On top of a robot truck's mast, a round laser scanner of about 1 kg needs a firm, level seat. Take the middle of the mast's crown as the datum, x across the truck.
- Below: a flat 152 long in x and 46 wide, with M6 nuts at x ±40 and a 16 mm cable hole at x 15.
- Above: the scanner, 110 across, with M5 threads at x ±32, y ±32. It stands on four spacers, 10 in diameter and 23 tall. Its underside may be at most 40 above the crown.
- The cable's 12 mm plug must pass straight down.
- A guard's uprights stand either side, inner faces at x ±66.5.
- The scanner must come off from below without loosening the seat.
- Indoor air, occasional knocks. 200 pieces a year.

The scanner's four threads lie outside the 46 mm flat, so something has to spread from the crown to them. A disc does it, turned from 6061-T6 and then drilled; at 200 a year it needs no tool.

It is 130 across, which leaves 1.5 mm to the guard on each side, and 13 thick. The rim is 5 high and slopes in to a top face 106 across. That face still carries the whole foot of each spacer, whose outer edge lies 50 from the centre.

Two M6 screws go down into the crown with their heads sunk, so they stay clear of the scanner. The four 5.5 mm holes take screws from below. Their heads sit beside the crown's flat with about 4 mm to spare, so the scanner comes off alone. A 16 mm hole at x 15 lines up with the one below and passes the plug. The disc is tumbled and powder coated.

The part in CadQuery (millimetres):

```python
"""Lidar seat."""

import cadquery as cq

CLEAR = {3: 3.4, 4: 4.5, 5: 5.5, 6: 6.6, 8: 9}
SUNK_HEAD = 2.24  # ISO 10642, times the thread

CROWN_CABLE_X = 15
CROWN_HOLE = 16
SEAT_D, SEAT_TOP_D, SEAT_H, SEAT_SCREW_X = 130, 106, 13, 40
POSTS = [(x, y) for x in (-32, 32) for y in (-32, 32)]

SEAT_PROFILE = [(0, 0), (SEAT_D / 2, 0), (SEAT_D / 2, 5), (SEAT_TOP_D / 2, SEAT_H), (0, SEAT_H)]

result = (
    cq.Workplane("XZ")
    .polyline(SEAT_PROFILE)
    .close()
    .revolve(360, (0, 0, 0), (0, 1, 0))
    .faces(">Z")
    .workplane(origin=(0, 0, SEAT_H))
    .pushPoints(POSTS)
    .hole(CLEAR[5])
    .pushPoints([(CROWN_CABLE_X, 0)])
    .hole(CROWN_HOLE)
    .pushPoints([(-SEAT_SCREW_X, 0), (SEAT_SCREW_X, 0)])
    .cskHole(CLEAR[6], SUNK_HEAD * 6, 90)
)
```
